- The rear wall of a tail panel, to which the hinges of its control surface are fixed.
- Datum: the hinge line at the panel's root. The wall's rear face is 17 mm ahead of that line.
- The skins' inside there is 20 mm apart at the root and 12.8 mm at 530 mm span, tapering evenly.
- Two hinge lugs, at 99.5 and 445 mm span, on the section's middle. Each has a pad 22 x 8 mm that lies on the wall and a 4 mm peg, 2.7 mm long.
- Load on a lug: about 20 N from air and pushrod.
- No leads cross it. 60 a year; one shape should do for both sides.

The lugs are the reason for the material: they hang on glue and a short peg, so the wall has to be firm under them. Birch plywood 3 mm thick takes the 2.7 mm peg without it coming through, and 20 N straight off a 22 x 8 mm pad is only 0.11 MPa. Up or down, the same 20 N act at the hinge line, on a lever of 17 mm: 340 N mm, or about 1.4 MPa at the pad's upper or lower edge. Birch plywood and epoxy take a few MPa there, so the lugs hold, but only if each pad is roughened and glued over its whole face.

It is a laser-cut trapezium, 530 mm long, 19.7 mm high at the root and 12.5 mm at the tip, with 0.12 mm for glue at each skin. The two peg holes are 4.2 mm. At the outer lug the wall is nearly 14 mm high, so the 8 mm pad still lies fully on it and over 4 mm of wood is left above and below the hole.

I cut no windows. The whole web weighs about 17 g, and solid it closes the panel's box along its full length. Turned over, it fits the other side.

The model, in CadQuery:

```python
"""Tail web. x runs along the span from the panel's root, y up from the section's middle; z = 0 is the middle of the wall's thickness, 18.5 ahead of the hinge line."""

import cadquery as cq

THIN_PLY = 3
RUDDERVATOR = dict(length=530, lugs=(99.5, 445))
ROOT, TIP = 9.835, 6.257  # half the web's height at either end, inside the skins

surface = RUDDERVATOR
length = surface["length"]

web = (
    cq.Workplane("XY")
    .workplane(offset=-THIN_PLY / 2)
    .polyline([(0, -ROOT), (length, -TIP), (length, TIP), (0, ROOT)])
    .close()
    .pushPoints([(y, 0) for y in surface["lugs"]])
    .circle(2.1)
    .extrude(THIN_PLY)
)

result = web
```
